When a short circuit flows, a coil pulls a steel plunger toward a fixed pole piece, and the plunger's rod strikes the breaker's latch beyond it. This brief is for the pole piece.

Zero is the back of the fixed contact, positive toward the plunger.
- The fixed contact is 1.5 mm thick, and a 1 mm steel yoke lies on its front. Both have 5 mm holes. The pole piece must hold them together, carry flux into the yoke and not stand out beyond it.
- On the other side it lies in a plastic tube, bored 6.5 mm at zero and 6.42 mm at 4.7 mm.
- The plunger's face rests at 6.8 mm and must stop at 4.7 mm.
- Its rod, 1.8 mm in diameter, runs through to the yoke's front.
- Round the rod lies a spring of 2.5 mm outside diameter. It needs 5.6 mm of length at rest, where it gives 2.7 N, and is 2.7 mm long when solid.

We build 120,000 of these a year.

The piece has to conduct flux and drop it again when the current stops, so it is low-carbon steel. C10C wire also heads well: neck, hollows and through hole are formed cold with hardly any waste, which suits 120,000 a year. It is zinc plated.

- **Body:** 6.35 mm in diameter and 4.7 mm long. It slips into the tube, and its face stops the plunger after 2.1 mm.
- **Neck:** 5.04 mm, pressed through the 5 mm holes of contact and yoke. At 2.5 mm long it ends flush with the yoke. The shoulder behind it bears on the contact and sets the depth.
- **Spring bore:** 2.7 mm wide and 3.5 mm deep. At full stroke the spring is 5.6 - 2.1 = 3.5 mm long, so it disappears into the bore, still above its solid length, and the plunger lands steel on steel.
- **Rod bore:** 2 mm right through, which leaves the rod 0.2 mm and a ledge for the spring.

CAD program (CadQuery, mm):

```python
"""Core, along Z. The brief's zero, the back of the fixed contact, is at Z = -4.8 here, and the plunger lies toward -Z."""

import cadquery as cq

COPPER = 1.5
COIL_X = -6.4
WIRE = 3.2
CORE_X = -9.5
CORE_NECK = 5
CORE_D = 6.35
CORE_BORE = 2
SPRING_BORE = (2.7, 3.5)
TIP = (1, 4, 5)
FIXED_X = COIL_X + WIRE / 2  # back of the fixed contact
FACE_X = FIXED_X + COPPER + TIP[0]  # front of the yoke, level with the fixed contact's 1 mm tip


core = (
    cq.Workplane("XY", origin=(0, 0, CORE_X))
    .circle(CORE_D / 2)
    .extrude(FIXED_X - CORE_X)
    .faces(">Z")
    .workplane()
    .circle((CORE_NECK + 0.04) / 2)
    .extrude(FACE_X - FIXED_X)
    .faces("<Z")
    .workplane()
    .cboreHole(CORE_BORE, SPRING_BORE[0], SPRING_BORE[1])
)

result = core
```
